Three planet gears of a truck's gearbox turn on 3 mm js5 pins, and this piece gathers their push, 55 N a pin at the 1.18 N m peak, and passes it to the output shaft. Measured from the face that bears on a ball bearing's inner ring, 7.7 mm across, at z = 0, the shaft brings a two-flat end 4 mm across its flats and 5.99 mm across its rounds, 3 mm long, with a head behind it 7.4 mm wide and 0.5 high; the pins stand on a 7.2 mm radius, 120° apart, and the planets start at z = 3.75. It spins inside ring teeth with a 22.3 mm bore, must clear the fixed flange at z = 0 outside the bearing's inner ring, and has a sun gear's end at z = 3.9; yearly need is 50,000.

A flat disc with shaped holes suits pressing and sintering: the two-flat seat comes straight from the tool, which would otherwise mean broaching. Only the pin holes are reamed, because the pins' press fit needs a closer size than sintering gives. A reamer follows the hole it finds, so the holes' position, which sets how the planets share the load, must come from the tool too.

The disc is 21.6 mm across, 0.35 mm clear of the ring's teeth all round, and 3.3 mm thick to hold the pins upright. A hub 0.3 mm high touches only the bearing's inner ring and keeps the rest off the fixed flange.

The pin holes are 2.99 mm, a press fit. Each is countersunk on the bearing side, so a headed pin stops at a set depth and can't creep toward the gears.

On the planet side, a recess 8.2 mm wide and 0.6 deep takes the shaft's head below the surface. The face at z = 3.6 then leaves 0.15 mm to the planets and 0.3 mm to the sun.

The model, in CadQuery:

```python
"""Output carrier."""

from math import sqrt
import cadquery as cq

EDGE = 0.3  # lead-in chamfer
SHAFT_D = 6
SHAFT_PLAY = 0.01
TENON_ACROSS, TENON_GRIP = 4, 0.01  # two flats drive the shaft, lightly pressed into the carrier
STAKE_RECESS_D, STAKE_RECESS_DEPTH = 8.2, 0.6
PLANETS = 3
ORBIT_2 = 7.2
CARRIER_D = 21.6
CARRIER_2_T = 3.3
HUB_D, HUB_H = 7.7, 0.3
PIN_2_D = 3
PIN_GRIP = 0.01  # 0.005 to 0.015 within the tolerances; about 370 MPa round the hole
PIN_HEAD, PIN_HEAD_LAND, PIN_SUNK = 0.25, 0.1, 0.1  # a countersunk head stops each pin below the front of its carrier


def tenon_section(grown=0.0):
    """The shaft's two-flat end, so much larger all round."""
    r = (SHAFT_D - SHAFT_PLAY) / 2 + grown
    y = TENON_ACROSS / 2 + grown
    x = sqrt(r**2 - y**2)
    return (
        cq.Workplane("XY")
        .moveTo(-x, -y)
        .lineTo(x, -y)
        .threePointArc((r, 0), (x, y))
        .lineTo(-x, y)
        .threePointArc((-r, 0), (-x, -y))
        .close()
    )


TENON_L = HUB_H + CARRIER_2_T - STAKE_RECESS_DEPTH

pin_hole = PIN_2_D - PIN_GRIP
cone = PIN_2_D / 2 + PIN_HEAD + PIN_HEAD_LAND + PIN_SUNK

recess, top = STAKE_RECESS_D / 2, HUB_H + CARRIER_2_T
part = (
    cq.Workplane("XZ")
    .polyline([
        (0, 0), (HUB_D / 2, 0), (HUB_D / 2 + EDGE, HUB_H), (CARRIER_D / 2, HUB_H), (CARRIER_D / 2, top),
        (recess + 0.1, top), (recess, TENON_L), (0, TENON_L),
    ])
    .close()
    .revolve(360, (0, 0, 0), (0, 1, 0))
    .cut(tenon_section(-TENON_GRIP / 2).extrude(top))
)

# lead-in round the tenon's hole, inside the rim of the hub
reach = SHAFT_D / 2 + EDGE
part = (
    part.faces("<Z")
    .edges(cq.selectors.BoxSelector((-reach, -reach, -EDGE / 2), (reach, reach, EDGE / 2), boundingbox=True))
    .chamfer(EDGE)
)

# the pin holes, countersunk in the front face
front = cq.Plane(origin=(0, 0, HUB_H), xDir=(1, 0, 0), normal=(0, 0, -1))
result = (
    part.copyWorkplane(cq.Workplane(front))
    .polarArray(ORBIT_2, 0, 360, PLANETS)
    .cskHole(pin_hole, 2 * cone, 90)
)
```
